Warm cabinet air leaves through a door to a cooler whose blower has a round mouth of 150 mm and moves up to 550 m³/h. On the door's inner face a cover plate, 350 x 244 mm, has a 160 mm hole on the blower's axis, 30 mm to one side of the plate's middle, and we need a part on that plate that brings the opening to the blower's size. Rivet heads 7 mm wide stand in two rows, 112 mm above and below the axis; the air carries no load worth counting, and the yearly need is 300.

This is an air opening with no load on it, so a flat piece of 1.5 mm DC01 is enough. It is laser cut, spot welded to the cover plate and powder coated with it.

The hole is 150 mm, the same as the blower's mouth. It covers the last 5 mm all round the plate's larger hole, yet is no narrower than the blower itself. At 550 m³/h the air passes at 550 / 3600 / 0.0177 = 8.6 m/s.

The outline is 210 x 198 mm with corners of 3 mm radius. Above and below the axis it reaches 99 mm, which leaves 9.5 mm to the rivet heads, so the ring lies flat on the plate. At its narrowest, 95 - 75 = 20 mm of sheet remain beside the hole, room for spot welds outside the plate's own edge.

CAD program (FreeCAD, mm):

```python
"""Inlet ring."""

import FreeCAD as App
import Part
from FreeCAD import Vector

SHEET = 1.5
INLET_D = 150

plate = Part.makeBox(210, 198, SHEET, Vector(-10 - 210 / 2, -198 / 2, 0))
corners = [e for e in plate.Edges if e.BoundBox.ZLength > SHEET / 2]
plate = plate.makeFillet(3, corners)

result = plate.cut(Part.makeCylinder(INLET_D / 2, SHEET))
Part.show(result)
```
